- Joins the steel tube inside a figure's left arm to the aluminium bar across its shoulders. The arms carry a tray.
- Datum: the bar's end face, on the bore's axis; z outward.
- Bar: 30 mm square, bored 20 H7, 83 mm deep. Two holes cross it from front to back: 5 mm at z = −74, and 6.6 mm at z = −60.
- Tube: 16 mm outside, 10 inside. Its axis crosses at z = 35, leaning 12 degrees backward at the top. It ends 16 mm above the crossing. At the crossing a 6.6 mm hole runs through it along z.
- The arm's shell slips over from outside, through a 28.5 mm hole; inside, it leaves room to z = 75.
- Load, with a guest leaning on the tray's corner: about 150 N down at the tube, and 58 N m about the bore's axis. No looseness may be felt.
- 150 a year, dry.

The tray's load mostly tries to turn this part in its bore, so a plain plug with a clamp screw would slip. A 5 mm pin through bar and plug locks it: 58,000 / 20 = 2.9 kN at each side, about a third of what a spring pin of that size bears. Being a spring pin, it fills both holes without play. A 6.6 mm hole beside it lets the bar's bolt pass.

It is turned from 11SMnPb30. The plug is 19.97 mm across and 81 mm long, a close sliding fit. Outside the bar it grows to a 28 mm collar, 54 mm long, which fills the shell's hole to 0.25 mm a side. The tube passes right through the collar in a 16.1 mm bore, drilled at 12 degrees.

An 11 mm bore runs from the plug's inner end to the tube. An M6 screw goes in through it, crosses the tube and bites into a thread in the collar's last 11 mm, so nothing shows outside. The root is zinc-plated.

The model, in CadQuery:

```python
"""Left arm root."""

import math
import cadquery as cq

CLEAR = {3: 3.4, 4: 4.5, 5: 5.5, 6: 6.6, 8: 9}  # clearance hole of each metric screw
BAR_L = 210
ROOT_DOWEL_X = 31
ROOT_BOLT_X = 45
DOWEL_D = 5
ROOT_D = 20
ROOT_PLAY = 0.03
ROOT_L = 81
COLLAR_D = 28
COLLAR_L = 54
ROOT_BORE = 11
TUBE_D = 16
TUBE_X = 140
TUBE_LEAN = 12

BAR_HOLES = [(ROOT_DOWEL_X, DOWEL_D), (ROOT_BOLT_X, CLEAR[6])]

lean = math.radians(TUBE_LEAN)
root_bore = cq.Vector(-math.cos(lean), math.sin(lean), 0)

tube = TUBE_X - BAR_L / 2
root = (
    cq.Workplane("XY")
    .circle((ROOT_D - ROOT_PLAY) / 2)
    .extrude(-ROOT_L)
    .union(cq.Workplane("XY").circle(COLLAR_D / 2).extrude(COLLAR_L))
    .faces("<Z or >Z")
    .edges()
    .chamfer(1)
)
root = root.cut(cq.Workplane("XY", origin=(0, 0, -ROOT_L)).circle(ROOT_BORE / 2).extrude(ROOT_L + tube))
root = root.cut(cq.Workplane("XY", origin=(0, 0, tube)).circle(6 / 2).extrude(COLLAR_L))
root = root.cut(
    cq.Workplane(cq.Plane(origin=(0, 0, tube), xDir=(0, 0, 1), normal=root_bore))
    .circle((TUBE_D + 0.1) / 2)
    .extrude(COLLAR_D, both=True)
)
for x, d in BAR_HOLES:
    root = root.cut(cq.Workplane("XZ").center(0, x - BAR_L / 2).circle(d / 2).extrude(ROOT_D, both=True))

result = root
```
